The lower end of a desk trestle's sliding post needs a piece that finds the way back into its guide after the post has been lifted out. The post is a steel tube, 25 mm outside and 21 mm inside, cut square. The guide below is a bush with a 25.4 mm bore, whose mouth widens to 33.5 mm at its upper face; the post may arrive up to 8.4 mm off centre. The piece stays on the post for good and has to pass through the bush with it. Post and piece are dipped upright in treatment baths that must run out at this end. Each year takes 4,000.

A square post end would find the mouth only from (33.5 - 25) / 2 = 4.2 mm off centre. A cone that narrows to 15 mm finds it from (33.5 - 15) / 2 = 9.2 mm, which covers the 8.4 mm asked. It is 3 mm high, under a 1.5 mm rim of the post's own diameter.

The cap is welded to the post and dressed flush, so that it passes the bush; that calls for a weldable steel, S235. A spigot, 20.7 mm across and 3 mm long, centres it in the 21 mm bore while it is welded.

A 13 mm hole right through lets the baths run out. Bright tube with that bore and the outside diameter of 25 mm is the natural blank: the cone and the spigot are turned in one chucking, and the outside and the bore stay as they come.

The part in CadQuery (millimetres):

```python
"""Post cap. Centred in the post's lower end, which is at z = 0; the plating baths run out through its bore."""

import cadquery as cq

CAP_T = 1.5
POST_D = 25
NOSE_D, NOSE_H = 15, 3  # a shallow cone under the post finds the bush's mouth
SPIGOT_D, SPIGOT_L, NOSE_BORE = 20.7, 3, 13

result = (
    cq.Workplane("XZ")
    .polyline([
        (NOSE_BORE / 2, -CAP_T - NOSE_H),
        (NOSE_D / 2, -CAP_T - NOSE_H),
        (POST_D / 2, -CAP_T),
        (POST_D / 2, 0),
        (SPIGOT_D / 2, 0),
        (SPIGOT_D / 2, SPIGOT_L),
        (NOSE_BORE / 2, SPIGOT_L),
    ])
    .close()
    .revolve(360, (0, 0, 0), (0, 1, 0))
)
```
